A camera's cradle tilts between two arms on a short shaft at each side. One design must serve both. Heights are from the arm bearing's outer face, outward positive, mm.

- Bearing 25 x 37 x 7, from −7 to 0; touch only its inner ring, 28.8 across
- Cradle: recess 24.5 across, mouth at −13, floor at −15; M3 threads at radius 9.2 (90°, 210°, 330°); slip holes for 3 mm dowels at radius 9.3 (30°, 150°)
- Outside: a gear wheel or lock plate, bore 24, seated at 3.5, with M3 screws at radius 16 (90°, 210°, 330°)
- One side also carries an encoder ring, bore 40.04, from 0.5 to 3.0
- Leads run through the middle in a tube 13 across
- Torque up to 12.4 N m, from a hand on the locked camera
- Fitted from outside, after the cradle is in place
- 8,000 a year

Everything here is round and must share one axis, so the part is turned from free-cutting steel bar. Bearing seat, cradle pilot and bore are cut in one chucking.

The seat is 25.01 mm, a light press for the bearing. A step of 28.4 mm, 0.5 mm high, touches only the inner ring. Beyond it a flange 40 mm across and 3 mm thick centres the encoder ring and has three M3 threads. A 23.96 mm pilot centres wheel or plate.

The inner end is 24.46 mm across, small enough to pass through the bearing's place in the arm and into the cradle.

Three 3.4 mm holes run the full 20.5 mm, so long screws reach the cradle from outside. Two 2.98 mm holes hold pressed dowels. If these alone carried 12.4 N m at radius 9.3 mm, each would take 670 N, or 94 MPa in shear.

The 13 mm bore leaves 1 mm of wall to the screw holes, which is as wide as I dare.

The model, in CadQuery:

```python
"""Trunnion."""

from math import cos, radians, sin
import cadquery as cq


def polar(r, *angles):
    return [(r * cos(radians(a)), r * sin(radians(a))) for a in angles]


CLEAR = {2: 2.4, 2.5: 2.9, 3: 3.4, 4: 4.5, 5: 5.5, 6: 6.6}  # ISO 273 clearance holes
THIRDS = (90, 210, 330)
FIXED_Z = (1.5, 5.5)
FLANGE_STEP = 0.5
FLANGE_Z = 3.5
PILOT_D = 24
WHEEL_SCREWS = polar(16, *THIRDS)
RING_D = (40, 52)
WEB_Z = (80.5, 83.5)
TRUNNION_END, TRUNNION_D, TRUNNION_BORE = 68.5, 24.5, 13
TRUNNION_DOWELS, DOWEL_SEAT = polar(9.3, 30, 150), 2.98
TRUNNION_SCREWS = polar(9.2, *THIRDS)


def flange_profile(step_r, flange_r):
    """The wheel's end of either shaft: a step for the inner ring, the flange and the pilot."""
    pilot = PILOT_D / 2 - 0.02
    return [(step_r, 0), (step_r, FLANGE_STEP), (flange_r, FLANGE_STEP), (flange_r, FLANGE_Z), (pilot, FLANGE_Z), (pilot, FIXED_Z[1] - 0.4), (pilot - 0.4, FIXED_Z[1])]


def hollow_shaft(profile, bore):
    z0, z1, r = profile[0][1], profile[-1][1], bore / 2
    return [(r + 0.5, z0), *profile, (r + 0.5, z1), (r, z1 - 0.5), (r, z0 + 0.5)]


TRUNNION_L = WEB_Z[1] - TRUNNION_END
TRUNNION_PROFILE = [(TRUNNION_D / 2 - 0.5, -TRUNNION_L), (TRUNNION_D / 2 - 0.02, 0.5 - TRUNNION_L), (TRUNNION_D / 2 - 0.02, -8), (12.505, -7.2), (12.505, 0),
                    *flange_profile(14.2, RING_D[0] / 2)]

trunnion = (
    cq.Workplane("XZ")
    .polyline(hollow_shaft(TRUNNION_PROFILE, TRUNNION_BORE))
    .close()
    .revolve(360, (0, 0, 0), (0, 1, 0))
)

wheel_screws = (
    cq.Workplane("XY", origin=(0, 0, FLANGE_STEP))
    .pushPoints(WHEEL_SCREWS)
    .circle(3 / 2)
    .extrude(FLANGE_Z - FLANGE_STEP)
)
end = cq.Workplane("XY", origin=(0, 0, -TRUNNION_L))
screws = end.pushPoints(TRUNNION_SCREWS).circle(CLEAR[3] / 2).extrude(TRUNNION_L + FIXED_Z[1])
dowels = end.pushPoints(TRUNNION_DOWELS).circle(DOWEL_SEAT / 2).extrude(7)

result = trunnion.cut(wheel_screws).cut(screws).cut(dowels)
```
